Please design the light guide that carries a status signal past a 40 mm fan to the rear of its module. Datum: the fan's outlet face, at the axis of an unused screw hole near its lower edge.

Light arrives heading for the fan, 13.5 above that axis, from a 2.2 x 2.6 window 17.3 before the fan and 0.9 to one side. A guard's rear face lies 8.4 before the fan. Its crossbar, 1.2 high, runs across the light's way with its top edge 12.8 above the axis, 0.6 over the window's lower edge. The light must leave at the rear, visible from the aisle; the rear panel's face is 68.4 behind the datum.

The way through is a line of holes: 3.5 in the fan, then 3.37 at the narrowest. Before the fan a slot 3.7 wide and 3.4 deep can hold the piece upright, shut by the fan's face. No load; moving air up to 45 °C. 60,000 a year.

The straight run through the holes sets the form: a 3 mm rod, 0.37 under the tightest hole, 70 long. Ahead of it a crank lifts the entry by 13.5. The crank is 3.5 wide and 3.2 deep, filling its slot with 0.1 a side, so slot and fan hold the piece and keep it from turning. It needs no fastener.

The entry face sits 0.2 behind the guard, as near to the incoming light as it can. At 3.5 x 3.2 it is larger than the window that feeds it, which catches part of the spread and the 0.9 offset. But the guard's crossbar shades its lowest 0.9, over a quarter of the face, and leaves 2.3 of its height open; the brightness needs a test with the guard in place.

Two 45-degree faces turn the light down and then along the rod. Clear polycarbonate reflects at that angle by itself, so polished mould faces are enough. The rod ends 1.5 proud of the panel, with its rim rounded by 1 so that it shows from the side.

The model, in CadQuery:

```python
"""Status pipe. Two mirror faces turn the light down, and along a rod whose domed end stands out of the rear panel (the bezel).

Y runs to the rear and Z up. The origin lies 11 before the fan's outlet face and 4 below the screw hole's axis.
"""

import cadquery as cq

FAN = 40
FAN_DEPTH = 28
FAN_PITCH = 32
CORNER = (FAN - FAN_PITCH) / 2
FRAME_DEPTH = 11
GUARD_T = 2.6  # depth of the bars, for a thumb's push
PIPE_HIGH = 17.5
STATUS_W, STATUS_H, STATUS_ROD, STATUS_PROUD, STATUS_PLAY = 3.5, 3.2, 3, 1.5, 0.1
STATUS_LEG = FRAME_DEPTH - STATUS_PLAY - STATUS_H / 2
DUCT_DEPTH = 24
DUCT_Y = FRAME_DEPTH + FAN_DEPTH
SCREEN_Y = DUCT_Y + DUCT_DEPTH
SCREEN_T = 0.4
BEZEL_DEPTH = 16
BEZEL_Y = SCREEN_Y + SCREEN_T + BEZEL_DEPTH

h, start = STATUS_H / 2, GUARD_T + 2 * STATUS_PLAY
mirror = 0.8 * STATUS_H

crank = (
    cq.Workplane("YZ")
    .polyline([
        (start, PIPE_HIGH + h),
        (start, PIPE_HIGH - h),
        (STATUS_LEG - h, PIPE_HIGH - h),
        (STATUS_LEG - h, CORNER - h + mirror),
        (STATUS_LEG - h + mirror, CORNER - h),
        (STATUS_LEG + h, CORNER - h),
        (STATUS_LEG + h, PIPE_HIGH + h - mirror),
        (STATUS_LEG + h - mirror, PIPE_HIGH + h),
    ])
    .close()
    .extrude(STATUS_W / 2, both=True)
)
rod = (
    cq.Workplane("XZ", origin=(0, BEZEL_Y + STATUS_PROUD, CORNER))
    .circle(STATUS_ROD / 2)
    .extrude(BEZEL_Y + STATUS_PROUD - STATUS_LEG - h)
)
pipe = crank.union(rod).faces(">Y").edges().fillet(1)

result = pipe
```
